Two pumps draw from opposite sides of a drone's tank sump. A filter between them must keep grit out of both, and the farmer must be able to pull it out by hand for rinsing. Please design its frame; woven polypropylene mesh will be fixed to it.

Datum: the middle between the pumps, on their common inlet axis (x); z up.
- Inlets: 20.8 mm spigots ending at x ±20. Each has a rubber sleeve, 13 mm inside and 16.4 mm outside, that stands out to x ±18.1 when free.
- Way in: a round 50 mm opening from below, on the z axis.
- Closed drain cap: its inner face is at z −60 and carries the frame.
- Above, the tank is open.

Flow is 40 L/min in all. Farm chemicals; 3,000 a year.

The opening limits everything: the frame must pass a 50 mm circle. At 43 mm wide and 20 mm deep its corners lie at 23.7 mm radius, which leaves 1.3 mm.

It is an upright open frame, injection-moulded in PP so that PP mesh can be welded to both faces. It stands on the drain cap and rises to z 60, into the open tank. Each window is about 34 × 92 mm; together they pass 40 L/min at roughly 0.11 m/s, gentle enough for a fine mesh.

The sides at x ±19 overlap each free rubber sleeve by 0.9 mm, and 13 mm ports lead into them. Alone, the sides are too limp to squeeze the sleeves so far: that takes about 20 N, but a 2 mm wall, open over 92 mm, gives about 0.2 mm per newton. It would bow inward instead, and a clogging mesh could draw it off the sleeve and let grit past. So two crossbars join the sides inside the chamber, at z ±10, each 3 mm high and 6 mm deep, in the middle of the depth so that water passes on both sides of them. Over the 20 mm between the bars, a side gives less than 0.2 mm under the whole 20 N, and the sleeves stay squeezed. Thus water can reach the pumps only through the mesh. Small ledges just under the spigots keep the frame from riding up.

Below the filter chamber, a second window gives fingers a hold; the drag of both sleeves on the way out is about 40 N at most. The tool parts across the middle of the depth, with 1° of draft each way.

The model, in build123d:

```python
"""Filter frame."""

import math
from build123d import *

X, Y, Z = Vector(1, 0, 0), Vector(0, 1, 0), Vector(0, 0, 1)
CUT = Mode.SUBTRACT
BOTH = (1, -1)
DRAIN_Z = 216
PUMP_Z = 275


def sin(angle):
    return math.sin(math.radians(angle))


def tan(angle):
    return math.tan(math.radians(angle))


def rect(u0, u1, v0, v1, r=0):
    return [(u0, v0, r), (u1, v0, r), (u1, v1, r), (u0, v1, r)]


def left_right(half):
    return [*half, *[(-p[0], *p[1:]) for p in half[::-1]]]


def shifted(corners, by, closed=False):
    """The line that runs to the left of these corners."""
    points, out = [Vector(*c[:2]) for c in corners], []
    for k, (p, c) in enumerate(zip(points, corners)):
        a, b = p - points[k - 1], points[(k + 1) % len(points)] - p
        if not closed:
            a, b = (b if k == 0 else a), (a if k == len(points) - 1 else b)
        a, b = a.normalized(), b.normalized()
        q = p + Z.cross(a + b) * (by / (1 + a.dot(b)))
        out.append((q.X, q.Y, max(c[2] - math.copysign(1, a.cross(b).Z) * by, 0.3) if c[2:] and c[2] else 0))
    return out


def inset(corners, by):
    area = sum(p[0] * q[1] - q[0] * p[1] for p, q in zip(corners, [*corners[1:], corners[0]]))
    return shifted(corners, by if area > 0 else -by, closed=True)


def sketch(corners, way="z", level=0):
    """A face across x (u, v = y, z), across y (x, z) or across z (x, y)."""
    points = [Vector({"x": (level, u, v), "y": (u, level, v), "z": (u, v, level)}[way]) for u, v, *_ in corners]
    bends = []
    for k, (p, c) in enumerate(zip(points, corners)):
        a, b = (points[k - 1] - p).normalized(), (points[(k + 1) % len(points)] - p).normalized()
        r, half = c[2] if c[2:] else 0, a.get_angle(b) / 2
        bends.append((p + a * (r / tan(half)), p + (a + b).normalized() * (r / sin(half) - r), p + b * (r / tan(half))) if r else (p,))
    edges = []
    for this, after in zip(bends, [*bends[1:], bends[0]]):
        if len(this) == 3:
            edges.append(Edge.make_three_point_arc(*this))
        if (after[0] - this[-1]).length > 1e-5:
            edges.append(Edge.make_line(this[-1], after[0]))
    return Face(Wire(edges))


def pad(corners, way, start, end, draft=0, mode=Mode.ADD):
    """An extrusion that narrows by its draft from start to end."""
    if draft:
        loft([sketch(corners, way, start), sketch(inset(corners, abs(end - start) * tan(draft)), way, end)], ruled=True, mode=mode)
    else:
        extrude(sketch(corners, way, start), end - start, dir={"x": X, "y": Y, "z": Z}[way], mode=mode)


def bore(at, along, d, depth, **more):
    return {"at": Vector(at), "along": Vector(along), "d": d, "depth": depth, **more}


def drill(holes):
    tools = []
    for h in holes:
        r, deep = h["d"] / 2, h["depth"]
        wide, long = h.get("tap", h.get("ream", 0)) / 2, h.get("tap_depth", deep - 0.5)
        mouth = [(wide, 0), (wide, long), (r, long)] if wide else [(r, 0)]
        shape = Solid.revolve(sketch([(0, 0), *mouth, (r, deep), (0, deep + 0.6 * r)], "y"), 360, Axis.Z)
        tools.append(Plane(h["at"], z_dir=h["along"]) * shape)
    add(tools, mode=CUT)


FILTER_HALF = 19
FILTER_DEPTH = 20
FILTER_FOOT = DRAIN_Z - 1 - PUMP_Z
FILTER_TOP = 60
FILTER_WALL = 2
FILTER_PORT = 13
INLET_R = 10.4
FILTER = left_right([(21.5, FILTER_FOOT), (21.5, -42), (FILTER_HALF, -39), (FILTER_HALF, -INLET_R - 3), (21.5, -INLET_R - 2.3), (21.5, -INLET_R - 0.3), (FILTER_HALF, -INLET_R - 0.3), (FILTER_HALF, FILTER_TOP, 4)])
FILTER_CHAMBER = rect(FILTER_WALL - FILTER_HALF, FILTER_HALF - FILTER_WALL, -34, 60 - FILTER_WALL, 2)
FILTER_GRIP = left_right([(19.5, FILTER_FOOT + FILTER_WALL, 1), (19.5, -43), (17, -40), (17, -36, 1)])
FILTER_BAR_DEPTH = 6
FILTER_BARS = [rect(1 - FILTER_HALF, FILTER_HALF - 1, z - 1.5, z + 1.5) for z in (-10, 10)]  # their ends are sunk in the sides
FILTER_HOLES = [bore((s * FILTER_HALF, 0, 0), -s * X, FILTER_PORT, 4) for s in BOTH]


def filter_moulding():
    """Stands on the drain cap between the pumps' inlets, and comes out by hand once the cap is off"""
    with BuildPart() as frame:
        for s in BOTH:
            pad(FILTER, "y", 0, s * FILTER_DEPTH / 2, 1)
            for window in (FILTER_CHAMBER, FILTER_GRIP):
                pad(window, "y", 0, s * FILTER_DEPTH / 2, -1, CUT)
        for bar in FILTER_BARS:  # hold the sides against the rubber sleeves
            for s in BOTH:
                pad(bar, "y", 0, s * FILTER_BAR_DEPTH / 2, 1)
    return frame.part


with BuildPart() as frame:
    add(filter_moulding())
    drill(FILTER_HOLES)

result = frame.part
```
